- The fixed plate of a holding brake: a friction disc is pressed against it, and the whole brake hangs on it.
- Datum: the motor's axis and the face towards the disc.
- Disc: 39.5 mm across. A boss 26 mm across stands 2 mm out of its back and turns with it.
- From the disc's side, three M3 screws arrive on a 45.5 mm circle at 45, 165 and 285 degrees, through the spacers that set the air gap.
- From the other side, three M3 screws come through the housing wall on the same circle, at 15, 135 and 255 degrees, and reach 2.8 mm past it.
- Housing bore: 52.4 mm.
- Loads: 149 N of spring force and 1.45 N m of holding torque.
- Yearly need: 6,000.

This is a flat ring with six threads, so it is blanked from DC01 sheet, tapped, and ground on both faces. Grinding matters because any bow would eat into the brake's small air gap.

The outside is 52 mm, free in the housing. The 30 mm bore clears the disc's boss by 2 mm a side and sets where rubbing begins. Friction then acts between 30 and 39.5 mm, at a mean radius of 17.4 mm.

Three millimetres of thickness gives the brake's own screws six pitches of thread, and the housing's screws stop 0.2 mm before the rubbing side. The loads are light: 149 / 3 = 50 N along each brake screw, and 1.45 / 0.02275 / 3 = 21 N across each housing screw. Between thread and rim 1.75 mm remain.

CAD program (CadQuery, mm):

```python
"""Brake plate."""

import math
import cadquery as cq

BRAKE_D = 52
BRAKE_PCD = 45.5
PLATE_T = 3
LINING_BORE = 30
BRAKE_SCREW_TURN = 45
PLATE_SCREW_TURN = 15


def polar(radius, angle):
    return radius * math.cos(math.radians(angle)), radius * math.sin(math.radians(angle))


def circle_of(diameter, count, start=0):
    return [polar(diameter / 2, start + 360 * k / count) for k in range(count)]


BRAKE_SCREWS, PLATE_SCREWS = circle_of(BRAKE_PCD, 3, BRAKE_SCREW_TURN), circle_of(BRAKE_PCD, 3, PLATE_SCREW_TURN)


def plain_ring(bore, outside, length):
    return cq.Workplane("XY").circle(outside / 2).circle(bore / 2).extrude(length)


plate = (
    plain_ring(LINING_BORE, BRAKE_D, PLATE_T)
    .cut(
        cq.Workplane("XY")
        .pushPoints(BRAKE_SCREWS + PLATE_SCREWS)
        .circle(3 / 2)  # M3
        .extrude(PLATE_T)
    )
)

result = plate
```
